On each end of a motor's steel stator sits one of these, keeping twelve coils off the steel and in shape while a needle winds them; that makes 24,000 a year. The steel face has a 34 mm bore, twelve teeth 4.6 mm wide, slots from radius 18.1 to 28.3 with 2.2 mm mouths, and 2 mm holes on radius 29 at 90, 210 and 330°. Each coil lies between radii 18.9 and 26.75 and builds up 3.7 mm over its support; at one end a circuit board with 1.6 mm holes on radius 28, at the same three angles, must rest clear of the coils and is soldered there. The end without the board enters a 60.8 mm pocket; both ends are potted in epoxy and run at up to 130 °C.

Solder heat close by and 130 °C in service call for PPS-GF40, injection-moulded; it also fills thin walls well.

A base 1.6 mm thick follows the steel's teeth and slots, 60 mm outside and 34.2 in the bore. On every tooth stand two walls that keep the turns from slipping off: a narrow one inside, 4.2 mm wide, so that the needle can reach the slot mouths, and a 10.4 mm one outside. Small sloped feet stiffen both. Between the walls, the base's two upper edges on each tooth, over which the wire bends, have a 0.4 mm radius, because a sharp edge of glass-filled plastic can cut the enamel there.

The walls end 6.5 mm above the steel. The coils reach 1.6 + 3.7 = 5.3 mm, so a board on the walls clears them by 1.2 mm. Three 1.3 mm studs centre the board, and three 1.75 mm pegs below enter the steel.

Everything draws in one direction, with 1° on walls, pegs and studs, so a simple two-plate mould is enough. One shape serves both ends; at the end without a board the studs stay idle.

CAD program (CadQuery, mm):

```python
"""End insulator."""

import math
import cadquery as cq

STATOR_D = 63
STATOR_BORE = 34
SLOTS = 12
TOOTH_PITCH = 360 / SLOTS
TOOTH_W, SLOT_TIP_R, SLOT_FLOOR_R, SLOT_MOUTH, SLOT_CORNER_R = 4.6, 18.1, 28.3, 2.2, 0.5
PEG_ANGLE = 90
PEG_R = 29
PEG_D = 1.75
PEG_L = 2.5
INSULATOR_D, INSULATOR_BORE, INSULATOR_T, INSULATOR_H, MOULD_DRAFT = 60, 34.2, 1.6, 6.5, 1
INNER_GUIDE, OUTER_GUIDE = (17.9, 1.1, 4.2), (28, 1.6, 10.4)  # radius, thickness, width
GUIDE_R, GUIDE_FOOT, STUD_D, STUD_L = 0.4, 0.4, 1.3, 2
COIL_IN_R, COIL_OUT_R, TOOTH_EDGE_R = 18.9, 26.75, 0.4  # the wire bends over the rounded edges


def tan(degrees):
    return math.tan(math.radians(degrees))


def slot_half_width(radius):
    """Half the slot's width so far out along its centre line: its sides run parallel to the teeth."""
    return radius * tan(TOOTH_PITCH / 2) - TOOTH_W / 2 / math.cos(math.radians(TOOTH_PITCH / 2))


def slot_corners():
    """One slot about the x axis, as (x, y, corner radius); its mouth runs on into the bore."""
    upper = [(SLOT_FLOOR_R, slot_half_width(SLOT_FLOOR_R), SLOT_CORNER_R), (SLOT_TIP_R, slot_half_width(SLOT_TIP_R), SLOT_CORNER_R),
             (SLOT_TIP_R, SLOT_MOUTH / 2, SLOT_CORNER_R / 2), (STATOR_BORE / 2 - 1, SLOT_MOUTH / 2, SLOT_CORNER_R / 2)]
    return upper + [(x, -y, r) for x, y, r in reversed(upper)]


def around(body, radius=0, start=0):
    """One copy of the body for each tooth, moved out to the radius."""
    shape = body.val()
    return cq.Workplane("XY").polarArray(radius, start, 360, SLOTS).eachpoint(lambda loc: shape.moved(loc))


def toothed_ring(outside, bore, height):
    slot = cq.Workplane("XY").polyline([(x, y) for x, y, _ in slot_corners()]).close().extrude(height)
    for x, y, r in slot_corners():
        slot = slot.edges("|Z").edges(cq.selectors.NearestToPointSelector((x, y, height / 2))).fillet(r)
    ring = cq.Workplane("XY").circle(outside / 2).circle(bore / 2).extrude(height)
    return ring.cut(around(slot, start=TOOTH_PITCH / 2))


def coil_guides(height, taper, foot=0.0):
    """A wall on each side of each coil end, with so much foot all round."""
    guides = cq.Workplane("XY")
    for radius, thickness, width in (INNER_GUIDE, OUTER_GUIDE):
        outline = cq.Sketch().rect(thickness + 2 * foot, width + 2 * foot).vertices().fillet(GUIDE_R + foot)
        wall = cq.Workplane("XY", origin=(0, 0, INSULATOR_T)).placeSketch(outline).extrude(height, taper=taper)
        guides = guides.add(around(wall, radius))
    return guides


def edge_rounding():
    """What is cut from the two upper edges of the tooth on the x axis, along the coil's whole width."""
    plane = cq.Workplane("YZ", origin=(COIL_IN_R, 0, 0))
    centre = (TOOTH_W / 2 - TOOTH_EDGE_R, INSULATOR_T - TOOTH_EDGE_R)
    length = COIL_OUT_R - COIL_IN_R
    rounding = (
        plane.moveTo(*centre).rect(2 * TOOTH_EDGE_R, 2 * TOOTH_EDGE_R, centered=False).extrude(length)
        .cut(plane.moveTo(*centre).circle(TOOTH_EDGE_R).extrude(length))
    )
    return rounding.union(rounding.mirror("XZ"))


def make_end_insulator():
    # studs for the winding board
    studs = (
        cq.Workplane("XY", origin=(0, 0, INSULATOR_H))
        .polarArray(OUTER_GUIDE[0], PEG_ANGLE, 360, 3)
        .circle(STUD_D / 2)
        .extrude(STUD_L, taper=MOULD_DRAFT)
    )
    # pegs for the stack
    pegs = (
        cq.Workplane("XY")
        .polarArray(PEG_R, PEG_ANGLE, 360, 3)
        .circle(PEG_D / 2)
        .extrude(-PEG_L, taper=MOULD_DRAFT)
    )
    return (
        cq.Workplane("XY")
        .circle(STATOR_D / 2)
        .extrude(INSULATOR_T)
        .union(coil_guides(GUIDE_FOOT + 0.1, 45, GUIDE_FOOT))
        .intersect(toothed_ring(INSULATOR_D, INSULATOR_BORE, INSULATOR_H))
        .cut(around(edge_rounding()))
        .union(coil_guides(INSULATOR_H - INSULATOR_T, MOULD_DRAFT))
        .union(studs)
        .union(pegs)
    )


result = make_end_insulator()
```
